On top of a floor-cleaning robot stands a raised round control, 75 mm across. You design its side ring, which carries a glued cap and comes off for repair.

Take the floor of its well as z = 0, on the well's axis. The well has a radius of 37.7 mm. Its deck lies from z 2 to z 4 and has two opposite entries, each 16° wide and reaching radius 40. Seen from above with the front up, their middles lie 19° anticlockwise from due right and due left. Below the deck there is room for a 22° twist, anticlockwise from the entries. A 2.6 mm tapping screw, 8 long, comes up through the 1.6 mm floor, 33 mm behind the axis.

A circuit board of 44 x 34 mm with 2 mm corners is already fixed in the well when the ring goes on over it. The cap seats at z 12.9 with a spigot of radius 35.4, 2 deep; a slot 1.6 wide at its front sets its angle. Hands will push and twist the ring. Its outside must be silver. Yearly need: 100,000.

A bayonet holds the ring without screws on show. Two lugs reach radius 39.7 and span 14.8°, so they pass the entries. They are 1.95 mm thick and slide into the 2 mm under the deck. One screw from below, in a boss beside the wall, then stops the ring from turning back.

The board's corners reach 27 mm from the axis. The foot is therefore open to radius 29, and the ring passes over the board.

ABS is moulded with a 2 mm wall and a 1.6 mm foot, then sprayed silver. The outside narrows upward by 0.6° for the mould, and its lower edge has a 0.4 mm chamfer that leads it into the well. A 1.4 mm rib at the front enters the cap's slot, so the cap fits only one way round.

The part in FreeCAD (millimetres):

```python
"""Turret: the control's side ring. The floor of its well, z = 0 in the brief, lies at z = 53.5 here; the front is +y."""

import math
import FreeCAD as App
import Part
from FreeCAD import Vector

DRAFT = 0.6
WALL = 2  # the ring's wall, and the deck round it
THIN = 1.6  # the ring's foot, and the cap on its rim
RIB = 1.4
HEIGHT = 68
Z_DECK = 57.5
SCREW_L = 8
BIG_PILOT = 2
BIG_BOSS = 5.6
TURRET_R = 37.5
Z_TURRET, TURRET_OPEN_R = 53.5, 29  # its foot, which is open round the key board
Z_RIM = HEIGHT - THIN
SLOT_ANGLE, SLOT_SPAN, SLOT_R = 19, 16, 40  # bayonet entries beside the turret
TWIST = 22
LOCK_Y = -33  # lock screw, from the turret's centre


def polar(r, angle, z=0):
    return Vector(r * math.cos(math.radians(angle)), r * math.sin(math.radians(angle)), z)


def lean(height, draft=DRAFT):
    """How far a drafted wall leans in over a height."""
    return abs(height) * math.tan(math.radians(draft))


def oblong(x0, x1, y0, y1, z, grow=0):
    x0, x1, y0, y1 = x0 - grow, x1 + grow, y0 - grow, y1 + grow
    return Part.makePolygon([Vector(x0, y0, z), Vector(x1, y0, z), Vector(x1, y1, z), Vector(x0, y1, z), Vector(x0, y0, z)])


def sector(r0, r1, a0, a1, z):
    edges = [
        Part.Arc(polar(r1, a0, z), polar(r1, (a0 + a1) / 2, z), polar(r1, a1, z)).toShape(),
        Part.LineSegment(polar(r1, a1, z), polar(r0, a1, z)).toShape(),
        Part.Arc(polar(r0, a1, z), polar(r0, (a0 + a1) / 2, z), polar(r0, a0, z)).toShape(),
        Part.LineSegment(polar(r0, a0, z), polar(r1, a0, z)).toShape(),
    ]
    return Part.Face(Part.Wire(edges))


def turned(*profile):
    """A body of revolution about z, from points (r, z); a third number rounds that corner."""
    points = [Vector(point[0], 0, point[1]) for point in profile]
    section = Part.Face(Part.makePolygon(points + points[:1]))
    body = section.revolve(Vector(0, 0, 0), Vector(0, 0, 1), 360)
    for r, z, *radius in profile:
        if radius:
            corner = [
                e for e in body.Edges
                if isinstance(e.Curve, Part.Circle) and abs(e.Curve.Radius - r) < 1e-4 and abs(e.Curve.Center.z - z) < 1e-4
            ]
            body = body.makeFillet(radius[0], corner)
    return body


floor, bore = Z_TURRET + THIN, TURRET_R - WALL
ring = turned(
    (TURRET_OPEN_R, Z_TURRET),
    (TURRET_R - 0.4, Z_TURRET),
    (TURRET_R, Z_TURRET + 0.4),
    (TURRET_R - lean(Z_RIM - Z_TURRET), Z_RIM, 0.7),
    (bore, Z_RIM),
    (bore - 0.15, floor, 1),
    (TURRET_OPEN_R, floor),
)

# bayonet lugs
lug = sector(TURRET_R - 1, SLOT_R - 0.3, -SLOT_SPAN / 2 + 0.6, SLOT_SPAN / 2 - 0.6, Z_TURRET)
lug = lug.extrude(Vector(0, 0, Z_DECK - WALL - 0.05 - Z_TURRET))
lugs = [lug.rotated(Vector(0, 0, 0), Vector(0, 0, 1), SLOT_ANGLE + TWIST + turn) for turn in (0, 180)]

boss_h = Z_TURRET + SCREW_L - floor
boss = Part.makeCone(BIG_BOSS / 2, BIG_BOSS / 2 - lean(boss_h), boss_h, Vector(0, LOCK_Y, floor))

# clocks the cap
rib_top = Z_RIM - 0.2
rib = Part.makeLoft([
    oblong(-RIB / 2, RIB / 2, bore - 2.5, bore + 0.5, floor),
    oblong(-RIB / 2, RIB / 2, bore - 2.5, bore + 0.5, rib_top, -lean(rib_top - floor)),
], True, True)

# drafted hole for the tapping screw
pilot_r = (BIG_PILOT + lean(SCREW_L)) / 2
pilot = Part.makeCone(pilot_r, pilot_r - lean(SCREW_L), SCREW_L, Vector(0, LOCK_Y, Z_TURRET))

turret = ring.multiFuse(lugs + [boss, rib]).removeSplitter()
result = turret.cut(pilot).removeSplitter()
Part.show(result)
```
